The long lids on a carrier's two side pods need a tough top, because crews put 20 kg packs on them. They also need a place to grip with gloves.

Each lid is a thin pan, 260 mm wide. From its centre it reaches 468 mm forward and 461 mm back; the next lid begins at 464 mm. Six M6 threads sit 99 mm either side of the centreline, at the middle and 423 mm fore and aft. On the side facing the cargo bay, 84 mm from the centreline and 310 mm fore and aft, stand two latches with ring nuts 42 mm across. They are turned with a key and must stay reachable. Hinges run along the other long side. Over the bay there is free space. The pan bears on a seal 235 mm wide.

The two pods are mirror images, and we would like a single part number: 1,000 a year.

A flat plate can be turned over, so one laser-cut shape serves both pods. That rules out folds and countersinks.

For strength I ignore the pan. A 20 kg pack is about 200 N in the middle of a 235 mm span; over a strip just as wide, 3 mm plate sees 33 MPa. 5052 aluminium carries that easily and doesn't rust where packs scrape off the paint.

The plate is 260 × 928 mm and ends 4 mm before the next lid. Two notches, 62 mm wide, run in from the bay side round the latches. They leave at least 6 mm round each ring nut and are open at the edge. For the hand, a lip 80 mm long sticks out 18 mm over the bay, opposite the hinges, where lifting is easiest. Six 7 mm holes take the M6 screws.

The model, in CadQuery:

```python
"""Deck plate. -y is forward and -x the bay side; the lid's centre lies at x = 0, y = -322."""

import cadquery as cq

DECK = 3
CLEAR = {5: 5.5, 6: 7, 8: 9, 10: 11, 12: 13, 20: 20.5, 22: 22.5, 40: 40.5}
POD_HALF = 130
LID_FRONT = -790
SEAMS = (140, 420)
SEAM_GAP = 1
LID_BOLT_X = 99
FRONT_BOLTS = (-745, -322, 101)
LOCK_X, LOCK_Y, LOCK_NOTCH = -84, (FRONT_BOLTS[1] - 310, FRONT_BOLTS[1] + 310), 62
GRIP_Y, GRIP = -400, (80, 18)  # finger lip of the lid


def lid_spots(row):
    return [(k * LID_BOLT_X, y) for y in row for k in (-1, 1)]


lid_rear = SEAMS[0] - 2 * SEAM_GAP
notch_start, notch_end = LOCK_X - 4, -2 * POD_HALF

lid = (
    cq.Workplane("XY")
    .box(2 * POD_HALF, lid_rear - LID_FRONT, DECK)
    .translate((0, (LID_FRONT + lid_rear) / 2, 0))
    .edges("|Z")
    .fillet(3)
    .faces(">Z")
    .workplane(origin=(0, 0, 0))
    .pushPoints(lid_spots(FRONT_BOLTS))
    .hole(CLEAR[6])
)

# Round-ended lock notches, open to the bay side
notches = (
    cq.Workplane("XY")
    .pushPoints([((notch_start + notch_end) / 2, y) for y in LOCK_Y])
    .slot2D(notch_start - notch_end + LOCK_NOTCH, LOCK_NOTCH)
    .extrude(DECK, both=True)
)

grip = (
    cq.Workplane("XY")
    .box(2 * GRIP[1], GRIP[0], DECK)
    .edges("|Z")
    .fillet(10)
    .translate((-POD_HALF, GRIP_Y, 0))
)

result = lid.cut(notches).union(grip)
```
